On a toy fighter's chest, a glowing target is struck with up to 3 N, also 12 mm below its axis, and must slide straight back 1.5 mm to trip a latch. Datum is the target's axis at the chest's front face. The lens runs in a 16.1 mm bore, 2.3 mm long, and mustn't fall out forwards. Four pins end 4.8 mm behind the face, at ±5.9 mm, 6.0 below, and ±6.7 mm, 3.3 above. The latch's edge lies 13.5 mm behind the face, 10.1 to 11.6 mm above the axis, and can be pushed between 3.9 and 6.1 mm either side of the middle. Below it, on each side, a guide channel 6.9 to 9.9 mm above the axis and out to 5.9 mm runs 26 mm back. A separate shield is pressed on to the front by a child, and must sit upright. A circuit board, its front 6.0 mm behind the face, reaches 6.6 mm above the axis, and soldered pins stand 0.5 mm out of its front. An LED shines from behind; 200,000 a year.

The lens must pass light and take blows, so it is translucent polycarbonate, injection moulded with a polished cavity. It is a domed cup, 15.8 mm across, with a 1.1 mm wall.

The bore is too short to guide it: 0.3 mm of play over 2.3 mm would let a low blow rock the lens through its whole stroke. Two rails, 1.8 mm wide, therefore run back into the guide channels. Their full height of 4.1 mm ends at the latch's edge and pushes it. Lower tails go on under the latch, to 24 mm behind the chest's face.

Four ears behind the bore's ring keep the lens in. The upper pair also carries the rails, where a web thickens the root to 1.6 mm. At the end of the stroke the rim and the lower ears land on the pins.

A flat on top of the nose, 7.3 mm above the axis, sets the shield upright.

CAD program (build123d, mm):

```python
"""Heart lens, in the figure's frame: x across, y to the rear, z up. The brief's datum, on the core's front face, is at (0, -12.2, 34.4)."""

import math
from build123d import *

THIN_WALL = 1.05
DRAFT = 1.5
PIN_DRAFT = 0.7
HEART_Z = 34.4
LENS_D, LENS_SEAT, LENS_FLANGE = 15.8, -9.9, -8.9
LENS_FLAT = 7.3  # above its axis: it clocks the shield
SHIELD_Y = -17.8
SHIELD_TILT = 9
SHIELD_BACK, LENS_DOME_R = -12.4, 22.0
LENS_EARS = [(2.9, 5.9, 38.2, 45.6), (4.6, 6.6, 27.5, 29.6)]  # x, z; they keep it in the core
LENS_RAIL = (4.1, 5.9, 41.5, 45.6)  # x, z. Two rails push the latch
RAIL_WEB, RAIL_WEB_BACK = [(2.9, 40.7), (4.1, 40), (5.9, 40), (5.9, 42.5), (2.9, 42.5)], -8.3  # x, z; y. It passes over the board's parts
RAIL_TAIL_TOP, RAIL_END = 44.4, 12.0  # their tails run on under it, and guide the lens over 24 mm
LATCH_EDGE = 1.3


def side(x=0.0):
    """Sketch plane for (y, z) outlines; heights run along x."""
    return Plane.YZ.offset(x)


def front(y=0.0):
    """Sketch plane for (x, z) outlines; heights run forward, along -y."""
    return Plane.XZ.offset(-y)


def rect(u0, u1, v0, v1):
    return [(u0, v0), (u1, v0), (u1, v1), (u0, v1)]


def inset(outline, by):
    """The outline, anticlockwise, with each side moved inward."""
    if sum(a[0] * b[1] - b[0] * a[1] for a, b in zip(outline, [*outline[1:], outline[0]])) < 0:
        outline = outline[::-1]
    corners = [Vector(*p[:2]) for p in outline]
    inward = [Vector(0, 0, 1).cross(b - a).normalized() for a, b in zip(corners, [*corners[1:], corners[0]])]
    moved = [p + (inward[k - 1] + inward[k]) * (by / (1 + inward[k - 1].dot(inward[k]))) for k, p in enumerate(corners)]
    return [(p.X, p.Y, *q[2:]) for p, q in zip(moved, outline)]


def drafted_rims(outline, shrink, corner):
    """Root and tip of a drafted outline, with concentric round corners. A point's third number is its own radius."""
    around = zip([outline[-1], *outline], outline, [*outline[1:], outline[0]])
    outline = [b for a, b, c in around if abs((b[0] - a[0]) * (c[1] - b[1]) - (b[1] - a[1]) * (c[0] - b[0])) > 1e-6]
    levels = [[Vector(*p[:2]) for p in inset(outline, by)] for by in (0, shrink)]
    wanted = [p[2] if len(p) > 2 else corner for p in inset(outline, 0)]
    count, root = len(wanted), levels[0]
    ways = [(root[(k + 1) % count] - root[k]).normalized() for k in range(count)]
    turns = [math.atan2(ways[k - 1].cross(ways[k]).Z, ways[k - 1].dot(ways[k])) for k in range(count)]
    reach = [abs(math.tan(t / 2)) for t in turns]
    rims = []
    for by, points in zip((0, shrink), levels):
        arcs = []
        for k, p in enumerate(points):
            radius = wanted[k] + (shrink - by if turns[k] > 0 else by)
            start, end = p - ways[k - 1] * (radius * reach[k]), p + ways[k] * (radius * reach[k])
            arcs.append((start, ways[k - 1], end))
        edges = []
        for k, (start, way, end) in enumerate(arcs):
            edges += [Edge.make_tangent_arc(start, way, end), Edge.make_line(end, arcs[(k + 1) % count][0])]
        rims.append(Wire(edges))
    return rims


def pad(plane, outline, root, tip, corner=0.5, edge=0.0, draft=DRAFT):
    """A drafted extrusion that narrows from the height root to the height tip, where its edge is rounded."""
    rims = drafted_rims(outline, abs(tip - root) * math.tan(math.radians(draft)), corner)
    solid = Solid.make_loft([Pos(Z=height) * rim for height, rim in zip((root, tip), rims)], ruled=True)
    if edge:
        solid = solid.fillet(edge, solid.faces().sort_by(Axis.Z)[-1 if tip > root else 0].edges())
    return solid.transform_shape(plane.reverse_transform)


def prism(plane, outline, start, end):
    """A straight extrusion with sharp corners."""
    with BuildPart() as part:
        with BuildSketch(plane.offset(start)) as sketch:
            Polygon(*(p[:2] for p in inset(outline, 0)), align=None)
        extrude(sketch.sketch, end - start, dir=plane.z_dir)
    return part.part


def turned(plane, at, profile):
    """A round body about the plane's normal, from (radius, height) points; a third number rounds that corner."""
    with BuildPart() as part:
        with BuildSketch(Plane.XZ) as sketch:
            Polygon(*inset([(0, profile[0][1]), *(p[:2] for p in profile), (0, profile[-1][1])], 0), align=None)
            for r, h, radius in (p for p in profile if len(p) > 2):
                fillet(sketch.vertices().sort_by_distance((r, h))[0], radius)
        revolve(sketch.sketch, Axis.Z)
    return part.part.transform_shape(Plane(plane.location * Pos(*at)).reverse_transform)


def post(plane, at, d, root, tip, draft=PIN_DRAFT):
    """A round boss or core pin, d across at its root."""
    return turned(plane, at, [(d / 2, root), (d / 2 - abs(tip - root) * math.tan(math.radians(draft)), tip)])


def flipped(shape):
    """The mirror image across x = 0."""
    return shape.mirror(Plane.YZ)


def pair(shape):
    return [shape, flipped(shape)]


def lens_dome(behind=0.0):
    centre = Pos(0, SHIELD_Y + 0.3, HEART_Z) * Rot(X=SHIELD_TILT) * Pos(0, LENS_DOME_R) * Rot(Z=90)
    return Solid.make_sphere(LENS_DOME_R - behind, Plane(centre))


def lens_flat(less=0.0):
    """All that lies above the drafted flat on top of the lens's tip, moved inward by so much."""
    z, start = HEART_Z + LENS_FLAT - less, LENS_FLANGE if less else SHIELD_BACK - 1
    return prism(side(), [(start, z + 0.01 * (start - SHIELD_BACK)), (SHIELD_BACK - 10, z - 0.1), (SHIELD_BACK - 10, z + 2), (start, z + 2)], -5, 5)


face, at = front(), (0, HEART_Z)
with BuildPart() as lens:
    add(turned(face, at, [(LENS_D / 2, -LENS_FLANGE), (LENS_D / 2 - 0.11, 20)]) & lens_dome())
    add(lens_flat(), mode=Mode.SUBTRACT)
    add([ear for spans in LENS_EARS for ear in pair(pad(face, rect(*spans), -LENS_FLANGE, -LENS_SEAT, 0.3))])
    x0, x1, z0, z1 = LENS_RAIL
    add(pair(pad(face, rect(x0, x1, z0, z1), -LENS_FLANGE, -LATCH_EDGE, 0.3, draft=0.55)))
    add(pair(pad(face, rect(x0, x1, z0, RAIL_TAIL_TOP), -LENS_FLANGE, -RAIL_END, 0.3, 0.2, 0.55)))
    add(pair(pad(face, RAIL_WEB, -LENS_FLANGE, -RAIL_WEB_BACK, 0.3, draft=0.55)))
    add((post(face, at, LENS_D - 2.2, -LENS_FLANGE, 20) & lens_dome(1.1)) - lens_flat(THIN_WALL), mode=Mode.SUBTRACT)

result = lens.part
```
